Removable frame under a robot vacuum cleaner that keeps the brush roller in. Datum: machine centre; x left as seen from the front, y rearward, h up from the floor.

- Underside at h 9; the guard stays 2 mm or more above the floor.
- It covers the roller's housing (x -76 to 80, y -3 to 50) and a gear case out to x = -91.5.
- Housing's front wall, y = -3: windows 10.2 × 2.8 mm at x -47 and 42, h 18.
- Rear wall, y = 50: windows 4.8 mm wide, h 10.7 to 16.2, centred 9.4 mm either side of x -44.3 and 39.3.
- Roller 142 mm long (x -73 to 68) and 42 mm across its bristles, axis y 19.5, h 20. Its left bearing cap ends at x 75.8, h 13, and must be held up and in.
- Two 1 mm wires cross the mouth at x -27.2 and 22.2.
- A rubber scraper and its clamp hang behind the roller on four 2.2 mm screws.
- Opened by hand, often; knocked by sills. 100,000 a year.

Owners open this often, so it hooks in at the front and latches at the rear, all in one ABS moulding with 1.7 mm walls. Its face is 5 mm above the floor and its front edge slopes, so it slides up on carpet.

The mouth is 148 × 38 mm. The two wires split it into three bays 49 mm wide, which helps to keep rugs and cables from being drawn in. The bristles still touch the carpet, and a loose cable end can still get in between the wires.

Each latch's barbs sit only a few millimetres from the guard's face, so a straight tongue would be too short to bend. I fold it: it runs up into the housing, turns and comes back down to a finger tab. Barbs and hooks each catch by about 0.8 mm.

With so little hold, a knock on the front edge could push the guard back and free the hooks. A stiff lip between the latches, 0.1 mm inside the rear wall, takes that push. Two small ribs at the left end hold the bearing cap.

The finger tabs end level with the guard's face, at h 5, which leaves 4 mm below the underside for a fingertip to push. Tabs that hung 2.4 mm lower, to h 2.6, would be easier to find, but when the machine backs on to an edge 3 to 5 mm high, that would press them forward as a finger does, and could open the guard. A higher straight edge meets the guard's own rear edge first, 0.9 mm behind the tabs.

The model, in FreeCAD:

```python
"""Roller guard.

Drawn with the machine on its back: x and y are the brief's, and z = 79 - h, so the floor is at z = 79.
"""

import math
import FreeCAD as App
import Part
from FreeCAD import Vector

DRAFT = 0.7
SLOPE = math.tan(math.radians(DRAFT))
SIDES = (1, -1)  # left, right
SMALL = 2.2
CLEAR = {SMALL: 2.6}
HEAD_ROOM = {SMALL: 4.6}
BASE = 70  # the flat underside
ROLLER = (19.5, 59)
ROLLER_X = -2.5
WIRE_X, WIRE_D, WIRE_Y, WIRE_Z, WIRE_BOSS = 24.7, 1, (-2, 39.4), 74.5, 4
GUARD, GUARD_Z, GUARD_T = (-94.2, 82.6, -6, 50.5), 74, 1.7
MOUTH, GUARD_EDGE = (-76.3, 71.3, 0, 38.1), 1.7
GUARD_SCREWS, GUARD_SCREW_Y = (-65.4, -21.8, 21.8, 65.4), 43.5
LATCH_X, LATCH_W, NOTCH_W, NOTCH_Y = 41.8, 13.6, 25.6, 45.6
HOOK_X, HOOK_W, HOOK_Z, BARB_Z, LATCH_T = 44.5, 10, 62.3, 68.2, 1.2
TUNNEL = (-76.3, 80.3, -3, 50)
CAP_X = 68.7
CAP_L = 7.1
CAP_W = 14


def oblong(x0, x1, y0, y1, r, z):
    """The wire of an oblong at height z, with its corners rounded to r."""
    centres = [(x1 - r, y1 - r), (x0 + r, y1 - r), (x0 + r, y0 + r), (x1 - r, y0 + r)]
    arcs = [Part.makeCircle(r, Vector(x, y, z), Vector(0, 0, 1), 90 * k, 90 * k + 90) for k, (x, y) in enumerate(centres)]
    edges = []
    for arc, following in zip(arcs, arcs[1:] + arcs[:1]):
        edges += [arc, Part.makeLine(arc.Vertexes[-1].Point, following.Vertexes[0].Point)]
    return Part.Wire(edges)


def drawn(x0, x1, y0, y1, z0, z1, true=None):
    """An oblong drawn from z0 to z1, narrowing by the draft on its way. It has its true size at z0, or at true."""
    true = z0 if true is None else true
    way = 1 if z1 > z0 else -1
    low, high = sorted((z0, z1))
    a, b = [(true - z) * way * SLOPE for z in (low, high)]
    # A wedge narrows along its y, so it is made lying down and then stood up
    wedge = Part.makeWedge(x0 - a, low, -y1 - a, -y1 - b, x0 - b, x1 + a, high, -y0 + a, -y0 + b, x1 + b)
    return wedge.rotated(Vector(0, 0, 0), Vector(1, 0, 0), 90)


def straight(x0, x1, y0, y1, z0, z1):
    return Part.makeBox(x1 - x0, y1 - y0, z1 - z0, Vector(x0, y0, z0))


def posts(points, d, z0, z1):
    """Round posts drawn down from z0 to z1, narrowing by the draft."""
    return [Part.makeCone(d / 2, d / 2 - (z0 - z1) * SLOPE, z0 - z1, Vector(x, y, z0), Vector(0, 0, -1)) for x, y in points]


def bores(points, d, z0, z1):
    return [Part.makeCylinder(d / 2, z1 - z0, Vector(x, y, z0)) for x, y in points]


def across(points, x0, x1):
    """A (y, z) outline drawn straight along x."""
    corners = [Vector(x0, y, z) for y, z in points]
    return Part.Face(Part.makePolygon(corners + corners[:1])).extrude(Vector(x1 - x0, 0, 0))


def lengthwise(points, y0, y1):
    """An (x, z) outline drawn straight along y."""
    corners = [Vector(x, y0, z) for x, z in points]
    return Part.Face(Part.makePolygon(corners + corners[:1])).extrude(Vector(0, y1 - y0, 0))


def guard_form(inset):
    x0, x1, y0, y1 = GUARD
    top, edge = GUARD_Z - inset, GUARD_EDGE - 0.6 * inset
    side_view = [(x0 - 1, 60), (x1 + 1, 60), (x1 + 1, top - 1), (MOUTH[1] + 0.8, top), (MOUTH[0] - 0.8, top), (x0 - 1, top - 1)]
    end_view = [(y0 + inset - 5, 60), (y1 + 5, 60), (y1 + 5, top + 5), (y0 + inset + edge + 5, top + 5), (y0 + inset - 5, top - edge - 5)]
    wires = []
    for z in (BASE - inset, 80):
        grow = (BASE - z) * math.tan(math.radians(2)) - inset
        wires.append(oblong(x0 - grow, x1 + grow, y0 - grow, y1 + grow, 2.2 + grow, z))
    form = Part.makeLoft(wires, True, True)
    return form.common(lengthwise(side_view, -20, 70)).common(across(end_view, -120, 120))


def guard_notches():
    return [drawn(ROLLER_X + x - NOTCH_W / 2, ROLLER_X + x + NOTCH_W / 2, NOTCH_Y, 60, 80, 58.4, true=BASE) for x in (-LATCH_X, LATCH_X)]


GUARD_SCREW_PLACES = [(ROLLER_X + x, GUARD_SCREW_Y) for x in GUARD_SCREWS]
WIRE_HOLES = [[(ROLLER_X + s * WIRE_X, y) for s in SIDES] for y in WIRE_Y]
GUARD_UNDER = GUARD_Z - GUARD_T


def make_guard():
    under, bottom = GUARD_UNDER + 0.5, 57
    leg = [(NOTCH_Y - LATCH_T + (BASE - z) * SLOPE + t, z) for t, z in ((0, under), (0, bottom), (LATCH_T, bottom), (LATCH_T, under))]
    guard = guard_form(0).cut(guard_form(GUARD_T))
    guard = guard.cut([*guard_notches(), straight(*MOUTH, 60, 80)])

    r = WIRE_BOSS / 2 - 0.1
    guard = guard.fuse([
        *posts(WIRE_HOLES[0], 1.9 + WIRE_D, under, BASE + 0.2),
        *bores(WIRE_HOLES[0], 2 * r, under, GUARD_Z + 0.2),
        *(Part.makeCone(r, r - 0.9, 0.8, Vector(x, y, GUARD_Z + 0.2)) for x, y in WIRE_HOLES[0]),
    ]).removeSplitter()
    guard = guard.cut([straight(x - 0.56, x + 0.56, y, y + WIRE_BOSS, WIRE_Z - 1.2, 80) for x, y in WIRE_HOLES[0]])

    # A stiff lip inside the housing's rear wall takes the knocks on the front edge, so the hooks stay in
    lip = (2 * LATCH_X - NOTCH_W - 2) / 2
    guard = guard.fuse(drawn(ROLLER_X - lip, ROLLER_X + lip, TUNNEL[3] - 1.7, TUNNEL[3] - 0.1, under, BASE - 2.6, true=BASE)).removeSplitter()

    for x in (ROLLER_X - LATCH_X, ROLLER_X + LATCH_X):  # each latch folds back on itself, and has a barb at each side of its tab
        wide, face = LATCH_W / 2 + 4.6, TUNNEL[3] - 0.3
        tab = straight(x - LATCH_W / 2, x + LATCH_W / 2, 40, 60, 50, GUARD_Z)
        tab = tab.makeFillet(2.4, [e for e in tab.Edges if e.BoundBox.YLength > 1 and e.CenterOfMass.z > GUARD_Z - 1])
        guard = guard.fuse([
            across(leg, x - 20, x + 20).common(drawn(x - wide, x + wide, 40, 60, under, bottom)),
            straight(x - wide + 0.2, x + wide - 0.2, NOTCH_Y - 0.6, face - 0.6, bottom, bottom + 1.4),
            drawn(x - wide, x + wide, face - 1.6, face, bottom, BARB_Z),
            drawn(x - LATCH_W / 2, x + LATCH_W / 2, face - 1.6, face, bottom, 80).common(tab),  # the tab ends level with the face, so that low edges pass under it
            *(across([(face - 0.5, BARB_Z - 6.6), (face + 1.05, BARB_Z - 0.8), (face + 1.05, BARB_Z), (face - 0.5, BARB_Z)], x + s * (LATCH_W / 2 + 0.7), x + s * (wide - 0.2)) for s in SIDES),
        ]).removeSplitter()

    for x in (ROLLER_X - HOOK_X, ROLLER_X + HOOK_X):  # hooks at the front
        face = TUNNEL[2] + 0.2
        guard = guard.fuse([
            straight(x - HOOK_W / 2, x + HOOK_W / 2, GUARD[2] + 1, face + 0.6, BASE, under),
            drawn(x - HOOK_W / 2, x + HOOK_W / 2, face - 0.1, face + 1.3, under, HOOK_Z - 2.8),
            across([(face + 0.5, HOOK_Z - 2.8), (face + 0.1, HOOK_Z - 2.8), (face - 0.93, HOOK_Z - 0.6), (face - 0.93, HOOK_Z), (face + 0.5, HOOK_Z)], x - HOOK_W / 2 + 0.3, x + HOOK_W / 2 - 0.3),
        ]).removeSplitter()

    # Holds the roller's cap up (toward -z) and in
    y, z = ROLLER
    guard = guard.fuse([
        drawn(CAP_X + CAP_L + 0.1, CAP_X + CAP_L + 1.8, y - 5.5, y + 5.5, under, z + 4),
        drawn(MOUTH[1] + 0.6, CAP_X + CAP_L + 1, y - 0.8, y + 0.8, under, z + CAP_W / 2 + 0.15),
    ]).removeSplitter()

    guard = guard.cut([
        *bores(GUARD_SCREW_PLACES, CLEAR[SMALL], 70, 80),
        *bores(GUARD_SCREW_PLACES, HEAD_ROOM[SMALL], GUARD_Z - 0.5, 80),
        *bores(sum(WIRE_HOLES, []), WIRE_D + 0.06, 69, 80),
    ])
    return guard.removeSplitter()


result = make_guard()
Part.show(result)
```
